Four battery modules, each 380 × 300 × 160 mm and 39 kg, and a 76 × 400 × 160 mm junction unit need an enclosure that parts at mid-height. The modules are glued to its floor, and flank to flank in pairs that span its width. This part is one half of it; an aircraft has four packs, and we need 240 halves a year. From the pack's centre, it hangs between two beams whose inner faces are 320 mm to either side, on M8 bolts 339 mm out, at 120 and 360 mm fore and aft. Elsewhere the same pack rests on rails and uses only the outer bolts. It must pass a hatch of 900 × 730 mm, and lengthwise one 708 mm wide. Lift can load the pack with 2.2 kN. Each half lets out one cable, of 16 mm at most, in a rubber grommet for a 22 mm hole, and the two cables leave on opposite sides of one end.

Tray and lid are the same piece, turned over. That halves the number of different parts, and one set of bends serves all 240.

It is folded from 1.52 mm 5052-H32, which bends without cracking at a 2 mm inside radius. The body is 880 × 636 mm, so it hangs between the beams with 2 mm a side. Each half is 92 mm deep; together they give 181 mm inside for modules 160 mm high and their links.

The long walls end in lips that reach 34 mm outward, with four 9 mm holes each. Eight bolts share 2.2 kN, or 275 N each. The floor could not carry that load across 633 mm by bending: it would see about 510 MPa, and yields at about 190. The glued pairs of modules span it instead, and load it 16 mm from the long walls. Over the lips the pack is 704 mm wide and passes both hatches.

One end wall has a 22 mm hole, 150 mm off centre. Turning the piece over puts the lid's hole on the other side from the tray's. The folded corners stay open by about 3 mm, and through them a failing cell would let hot, poisonous gas into the aircraft. So fire-resistant sealant closes the corners, the parting and the cable holes at assembly, and the plain end wall has a 50 mm port for a duct to the outside, a size to confirm against the modules' gas rate. Each pack has two such ports, the tray's and the lid's, one above the other. The modules stand 8.5 mm behind them, so gas enters each port through a ring of π × 50 × 8.5, or about 1,330 mm². The two together give more than the 1,960 mm² of a 50 mm duct. The ports' centres are 36 mm from the parting, which keeps the lid's port 8 mm below the live busbar that bridges the modules.

The duct is asked of the cabin's designer: 50 mm inside, of stainless steel, with one mouth over both ports of its pack. Each pack needs its own duct to the outside, because a shared one would lead the hot gas into the other packs through their open ports. The mouth seals on the wall's outside and has 70 mm of room there. Nothing of it may stay on the pack, which has only 10 mm to spare at each end in the 900 mm hatch. Without this duct the gas would still enter the aircraft, so no pack may fly without it.

CAD program (build123d, mm):

```python
"""Battery pack shell, lying as the tray.

x runs along the pack; z = 0 is the middle of the floor's thickness, 91.24 mm below the pack's centre.
"""

import math
from collections import namedtuple
from build123d import *

RIB_T = 1.52
CLEARANCE = {3: 3.4, 4: 4.5, 5: 5.5, 6: 6.6, 8: 9, 10: 11, 12: 13, 16: 17, 20: 21}  # ISO 273 holes
PACK_L, PACK_W, PACK_H, PACK_LIP, PACK_BOLTS, PACK_PORT = 880, 636, 92, 34, (360, 339), (150, 22)
HANGER_X = (-PACK_BOLTS[0], -120, 120, PACK_BOLTS[0])  # a pack between the beams hangs on eight bolts
PACK_VENT = (36, 50)  # port for the gas duct: its centre's distance from the parting, and diameter


def disc(x, y, d):
    return Face(Wire.make_circle(d / 2, Plane((x, y, 0)).rotated((0, 0, 37))))


def corners_of(x, y):
    return [(-x, -y), (x, -y), (x, y), (-x, y)]


def polygon(corners):
    return Face(Wire.make_polygon(corners))


def rect(x0, x1, y0, y1):
    return polygon([(x0, y0), (x1, y0), (x1, y1), (x0, y1)])


def bolt_holes(size, points):
    return [disc(x, y, CLEARANCE[size]) for x, y, *_ in points]


Sheet = namedtuple("Sheet", "thick radius face flanges")
Flange = namedtuple("Flange", "x y turn length angle face flanges", defaults=[()])


def pierced(outline, holes=()):
    with BuildSketch(mode=Mode.PRIVATE) as blank:
        add(outline)
        if holes:
            add(holes, mode=Mode.SUBTRACT)
    return blank.sketch.face()


def edge_of(flange):
    return Pos(flange.x, flange.y) * Rot(0, 0, flange.turn)


def bend_centre(sheet, flange):
    return math.copysign(sheet.radius + sheet.thick / 2, flange.angle)


def beyond(sheet, flange):
    """Where a flange's face lies on its parent."""
    return edge_of(flange) * Pos(0, 0, bend_centre(sheet, flange)) * Rot(flange.angle, 0, 0) * Pos(0, 0, -bend_centre(sheet, flange))


def wall(x, y, turn, length, angle, high, holes=(), flanges=()):
    return Flange(x, y, turn, length, angle, pierced(rect(-length / 2, length / 2, 0, high), holes), flanges)


def pack_sheet():
    """Tray and lid of a battery pack are the same piece."""
    radius = 2
    back = radius + RIB_T
    x, y = PACK_L / 2 - back, PACK_W / 2 - back
    bolts = bolt_holes(8, [(u, PACK_BOLTS[1] - PACK_W / 2 - radius) for u in HANGER_X])
    lip = wall(0, PACK_H - 2 * back, 0, 2 * x, -90, PACK_LIP - radius, bolts)
    ends = [wall(s * x, 0, -s * 90, 2 * y, 90, PACK_H - back - 0.5, [disc(PACK_PORT[0], PACK_H / 2 - back, PACK_PORT[1]) if s > 0 else disc(0, PACK_H - PACK_VENT[0] - back, PACK_VENT[1])]) for s in (-1, 1)]
    return Sheet(RIB_T, radius, polygon(corners_of(x, y)), [wall(0, s * y, 90 - s * 90, 2 * x, 90, PACK_H - 2 * back, (), [lip]) for s in (-1, 1)] + ends)


sheet = pack_sheet()

half, panels = sheet.thick / 2, [(Location(), sheet)]
with BuildPart() as piece:
    for place, panel in panels:
        extrude(place * Pos(0, 0, -half) * panel.face, sheet.thick, Plane(place).z_dir)
        for f in panel.flanges:
            edge = place * edge_of(f) * Rot(90, 0, 0) * rect(-f.length / 2, f.length / 2, -half, half)
            revolve(edge, Axis((0, 0, bend_centre(sheet, f)), (f.angle, 0, 0)).located(place * edge_of(f)), abs(f.angle))
            panels.append((place * beyond(sheet, f), f))

result = piece.part
```
